- Covers a robot's forearm and positions the cap of the elbow's rotary vacuum joint. 300 a year.
- Datum: the rim of the forearm's tub. Outside it is 38 mm in radius round both joints, inside 32.5 mm; the joints are 178 mm apart. The rim's nine M2 threads lie 35 mm to either side of the line through the joints, at 16, 44, 134 and 178 mm from the elbow, and on that line 35 mm beyond the wrist.
- Elbow: the cap is 68 mm across and has a 33.9 mm boss that goes down into the tub. An O-ring in the boss runs on a fixed spigot and is squeezed by only 0.17 mm, so the cap must run true to the tub. Its three M2.5 screws stand on a 50 mm circle, one of them straight away from the wrist, and reach 3.5 mm below the cap.
- A fitting on the boss points to the wrist and ends 23 mm from the elbow's axis. Its 4 mm hose leaves with its centre 0.8 mm below the rim. The cap must lift out with the fitting on.
- Wrist: a 56 mm neck turns through the lid, and air is drawn in round it.
- The hand passes 8 mm above the rim.
- Cleanroom air; wiped with alcohol.

This lid is also a locating part. If only screws placed it, their 2.4 mm holes round M2 threads would let it shift by 0.2 mm, more than the O-ring's squeeze of 0.17 mm, and the joint could leak. So a spigot 1 mm high fits inside the tub with 0.025 mm of play all round, and a 34 mm hole takes the cap's boss with 0.05 mm. Together the cap can stray 0.075 mm.

Such fits call for milling. The material is 6061 aluminium, 3 mm thick, which leaves 5 mm under the hand. With the spigot, the cap's three M2.5 screws find 3.5 mm of thread.

A notch 12 mm wide lets the cap lift out with its fitting; the cap covers it. The hose stands 1.2 mm above the rim, so the underside is hollowed by 1.5 mm there.

The wrist's opening is 56.5 mm, a gap of 0.25 mm. Nine countersunk M2 screws hold the lid.

The model, in build123d:

```python
"""Forearm lid. Its spigot fits the tub, so that the O-ring in the elbow cap runs true on the joint's fixed spigot."""

import math
from build123d import *

NECK_GAP = 0.25
LINK = 178  # between the joints of each link
JOINT_R = 38
LID_T = 3
LID_BEVEL = 1.2  # the screws' countersinks notch it
NECK_D = 56
LID_SCREW_EDGE = 3
FORE_LID_X = (16, 44, 134, LINK)
LID_RECESS = 1.5  # over the forearm's hose
LID_HOSE_RECESS = (44, 32)  # length, width
LID_SPIGOT = 1
LID_NOTCH = (25, 12)  # lets the elbow cap lift out with its barb: length, width
JOINT_ROOM_R = 32.5  # inside of the tub
HUB_PILOT = (34, 2)  # diameter, height
CAP_PCD = (50, 60)  # elbow, wrist
CLEARANCE = {2: 2.4, 2.5: 2.9, 3: 3.4, 4: 4.5, 5: 5.5, 6: 6.6}
SLIP = 0.05  # off the diameter of a pilot
UP = (0, 0, 1)
STANDING, HANGING = (Align.CENTER, Align.CENTER, Align.MIN), (Align.CENTER, Align.CENTER, Align.MAX)
CUT, BOTH = Mode.SUBTRACT, (-1, 1)


def polar(r, angle):
    return r * math.cos(math.radians(angle)), r * math.sin(math.radians(angle))


def on_circle(pcd, angles, centre=(0, 0)):
    return [(centre[0] + x, centre[1] + y) for x, y in (polar(pcd / 2, a) for a in angles)]


def bolt_circle(pcd, count, start=0, centre=(0, 0)):
    return on_circle(pcd, [start + 360 * k / count for k in range(count)], centre)


def facing(way, *points):
    """Places on a face that looks along way."""
    return [Location(Plane(point, z_dir=way)) for point in points]


def level(z, points, way=UP):
    return facing(way, *[(x, y, z) for x, y in points])


def disc(d, z0, z1, at=(0, 0), mode=Mode.ADD):
    with Locations((*at, z0)):
        Cylinder(d / 2, z1 - z0, align=STANDING, mode=mode)


def prism(sketch, z0, z1, mode=Mode.ADD):
    extrude(Pos(0, 0, z0) * sketch, amount=z1 - z0, dir=UP, mode=mode)


def drill(places, d, depth):
    with Locations(*places):
        Cylinder(d / 2, depth, align=HANGING, mode=CUT)


def countersink(places, m, through):
    drill(places, CLEARANCE[m], through)
    with Locations(*places):
        Cone(m / 2, 1.12 * m, 0.62 * m, align=HANGING, mode=CUT)


def channel(x0, x1, width):
    """A slot along x, between the centres of its round ends."""
    with BuildSketch() as slot:
        with Locations(((x0 + x1) / 2, 0)):
            SlotCenterToCenter(x1 - x0, width)
    return slot.sketch


def wrap(*wheels):
    """The face inside a line drawn anticlockwise round wheels (x, y, r); a wheel with negative r presses on it from outside."""
    spans = []
    for (x0, y0, r0), (x1, y1, r1) in zip(wheels, wheels[1:] + wheels[:1]):
        normal = math.degrees(math.atan2(y1 - y0, x1 - x0) - math.acos((r0 - r1) / math.hypot(x1 - x0, y1 - y0)))
        spans.append((Vector(x0, y0) + polar(r0, normal), Vector(x1, y1) + polar(r1, normal)))
    with BuildSketch() as inside:
        with BuildLine():
            for (start, end), (onward, _) in zip(spans, spans[1:] + spans[:1]):
                Line(start, end)
                TangentArc(end, onward, tangent=end - start)
        make_face()
    return inside.sketch


ELBOW_CAP_HOLES, WRIST_CAP_HOLES = (bolt_circle(pcd, 3, 60) for pcd in CAP_PCD)
FORE_LID_HOLES = [(x, side * (JOINT_R - LID_SCREW_EDGE)) for x in FORE_LID_X for side in BOTH] + [(LINK + JOINT_R - LID_SCREW_EDGE, 0)]

spigot_r = JOINT_ROOM_R - SLIP / 2
with BuildPart() as lid:
    prism(wrap((0, 0, JOINT_R), (LINK, 0, JOINT_R)), 0, LID_T)
    chamfer(lid.edges().group_by(Axis.Z)[-1], LID_BEVEL)
    prism(wrap((0, 0, spigot_r), (LINK, 0, spigot_r)), -LID_SPIGOT, 0)
    disc(NECK_D + 2 * NECK_GAP, -LID_SPIGOT, LID_T, (LINK, 0), CUT)
    disc(HUB_PILOT[0], -LID_SPIGOT, LID_T, mode=CUT)
    prism(channel(0, *LID_HOSE_RECESS), -LID_SPIGOT, LID_RECESS, CUT)
    prism(channel(0, *LID_NOTCH), -LID_SPIGOT, LID_T, CUT)
    drill(level(LID_T, ELBOW_CAP_HOLES), 2.5, LID_T + LID_SPIGOT)
    countersink(level(LID_T, FORE_LID_HOLES), 2, LID_T)

result = lid.part
```
